A removable plate carries the sample cells of a laboratory instrument. Users lift it out for cleaning and put it back partly blind. Two of these parts locate it and bear two of its corners, which makes 2,000 a year. Heights are from the top of the base.

- The base is aluminium, 8 mm thick here, with a reamed 8 mm through hole.
- The plate's underside must rest 12 mm high.
- The plate is 8 mm thick and has a 6.1 mm hole on the same axis. Nothing may stand above it.
- The plate should find its place when lowered up to 2 mm off centre.
- A spill tray lies on the base and surrounds this part with a 13 mm hole, which must lift off over it.
- The loaded plate weighs 8 N and may land on one part alone.
- Spilled samples, water and 70% ethanol reach it.

Spills and repeated wiping call for stainless steel, and the shape is round throughout, so each pin is turned from 303 bar and passivated.

A shank 8.04 mm across presses into the 8 mm hole. It is 8 mm long, the full thickness of the base, with a tapered start so that it enters straight. A 12 mm body stands on the base and ends in a flat shoulder at 12 mm, where the plate rests. It leaves 0.5 mm all round inside the tray's hole.

Above the shoulder a 6 mm cylinder, only 2 mm long, locates the plate with 0.1 mm of play. So short a fit frees itself soon when the plate is lifted a little askew. The nose then tapers to 2 mm across. Its tip has 2.05 mm of room to each side in the 6.1 mm hole, so it catches a plate lowered 2 mm aside. It ends at 19.5 mm, half a millimetre below the plate's top.

The model, in FreeCAD:

```python
"""Plate pin. Its long nose finds the plate's hole from 2 mm aside."""

import FreeCAD as App
import Part
from FreeCAD import Vector

PLATE_RAISE = 12


def turned(*profile):
    """A body of revolution about z from (diameter, z) corners."""
    points = [Vector(d / 2, 0, z) for d, z in profile]
    face = Part.Face(Part.makePolygon(points + points[:1]))
    return face.revolve(Vector(0, 0, 0), Vector(0, 0, 1), 360)


def stud(shank, *profile):
    """Pressed into a reamed 8 mm hole below z = 0."""
    return turned((0, -shank), (7.4, -shank), (8.04, 1 - shank), (8.04, 0), *profile)


result = stud(8, (12, 0), (12, PLATE_RAISE), (6, PLATE_RAISE), (6, PLATE_RAISE + 2), (2, PLATE_RAISE + 7.5), (0, PLATE_RAISE + 7.5))
Part.show(result)
```
